A blender may run only while the guard under its outlet is in place, and this piece holds the sensor that watches for the guard's upright ear. It stands on the underside of a curved pan of 561.6 mm outer radius; measured from the outlet's centre along the trough, the ear's face is at 147 mm, and the sensor, M18 × 1 and 55 g, must look at it squarely from 1.5 mm away, with its axis 24.4 mm below the pan's lowest line. The ear slides up past the sensor whenever the guard is fitted and must not be able to strike it, the guard's flange lies 56 mm below the pan, and 30 pieces are needed a year.

The ear passes 1.5 mm from the sensor each time the guard goes on, so the sensor needs protection. It screws into a threaded hole until its face is flush with the lug, and a crooked guard then hits solid plate.

The lug is 10 mm thick. That gives ten turns of the M18 × 1 thread, enough to hold the sensor square.

It is 36 mm wide, which leaves 9 mm of metal on each side of the thread and 9 mm below it. It ends 42.4 mm under the pan, 14 mm higher than the guard's flange. The lower corners are rounded to 5 mm.

The top edge is cut to the pan's 561.6 mm radius, so the lug sits down without a gap. Outline and curve both lie in the plate's plane; one laser cut makes them, and only the thread is added afterwards.

CAD program (build123d, mm):

```python
"""Sensor lug. Origin on the axis of the pan's curve, 561.6 mm above the pan's lowest line; z is up, y runs along the trough, away from the outlet.
The face toward the ear is at y = 0, which is 148.5 mm from the outlet's centre."""

from math import hypot
from build123d import *

UP = (Align.CENTER, Align.CENTER, Align.MIN)
CUT = Mode.SUBTRACT
SHEET = 3  # the pan's thickness
PLATE = 10  # end plates, gussets and lugs
TROUGH_R = 533.5
WALL = 6
SHELL_R = TROUGH_R + WALL
OUTLET_SENSOR_R = 586
RAIL_W = 25
RAIL_T = 18
GATE_SHIM_T = 1  # nominal, between the pan and the rails that it is screwed to
PAN_R = hypot(SHELL_R + RAIL_T + GATE_SHIM_T, RAIL_W / 2)  # it bears on the shims' edges
SENSOR_D = 18
SENSOR_BRACKET_W = 36


def on(at, z, x=None):
    """A place whose z axis points along z."""
    return Plane(at, x_dir=x, z_dir=z).location


Y = Vector(0, 1, 0)


def saddle(r, w, low):
    """A plate that stands on a shell of radius r."""
    with BuildPart() as p:
        with BuildSketch(Plane.XZ) as s:
            Rectangle(w, low, align=(Align.CENTER, Align.MAX))
            fillet(s.vertices().group_by(Axis.Y)[0], 5)
            Circle(r, mode=CUT)
        extrude(amount=-PLATE)
    return p.part


with BuildPart() as p:
    add(saddle(PAN_R + SHEET, SENSOR_BRACKET_W, OUTLET_SENSOR_R + SENSOR_BRACKET_W / 2))
    with Locations(on((0, 0, -OUTLET_SENSOR_R), Y)):  # M18 x 1
        Cylinder(SENSOR_D / 2, PLATE, align=UP, mode=CUT)

result = p.part
```
